Wheel arms of a low robot base swing on pins like this through about 2 degrees each way, all day, without lubrication.

- The pin spans a welded fork: a 5 mm plate inside, an 8 mm plate outside, 54 mm clear between them, both reamed to 20 mm.
- The arm runs on two PTFE-lined bushes of 20 mm bore, each bearing on 15 mm. The outer one is centred 14.3 mm from the middle of the outer plate.
- That bush presses with up to 3.5 kN.
- A 3 mm keeper plate, screwed to the fork's outer face, must stop the pin from turning and sliding. Its edge stands 6 mm from the pin's axis.
- The pin goes in and comes out from outside only.
- 800 a year; dirt and damp from the floor reach it.

Wear decides here, not strength. If the outer fork plate took the whole 3.5 kN, bending would be 3,500 N x 14.3 mm = 50 N m, or 64 MPa in a 20 mm pin. The bush sees 3,500 / (20 x 15) = 12 MPa.

A lined bush lasts only on a hard, smooth shaft. Bare steel may rust in the damp, and a rusty pin soon wears out the bushes' lining. So the pin is turned from C45, induction hardened where the bushes run, ground to 19.92 mm, then hard chromed 0.02 mm thick and polished. The chrome brings it to 19.96 mm, which slides into the reamed fork.

It is 78 mm long: 2 mm past the inner plate and 9 mm past the outer one. That outer end has a slot 3.4 mm wide and 4.1 mm deep for the keeper. The slot has a flat floor, so one plate stops both turning and sliding, and it lies outside the loaded length.

The inner end has the larger chamfer, 1.5 mm, to find its way through the bushes.

The model, in CadQuery:

```python
"""Pivot pin."""

import cadquery as cq

THIN = 3
PIN_D = 20
PIN_L = 78
KEEPER_BITE = 4
PIN_OUT = 9

PIN_SLOT, PIN_SLOT_AT = THIN + 0.4, PIN_L - PIN_OUT + THIN / 2

pin = (
    cq.Workplane("XY")
    .circle((PIN_D - 0.04) / 2)  # finished size, with 0.02 of hard chrome
    .extrude(PIN_L)
    .faces("<Z").edges().chamfer(1.5)
    .faces(">Z").edges().chamfer(1)
)

slot = (
    cq.Workplane("XY")
    .box(PIN_D, PIN_D, PIN_SLOT, centered=(True, False, True))
    .translate((0, PIN_D / 2 - KEEPER_BITE - 0.1, PIN_SLOT_AT))
)

result = pin.cut(slot)
```
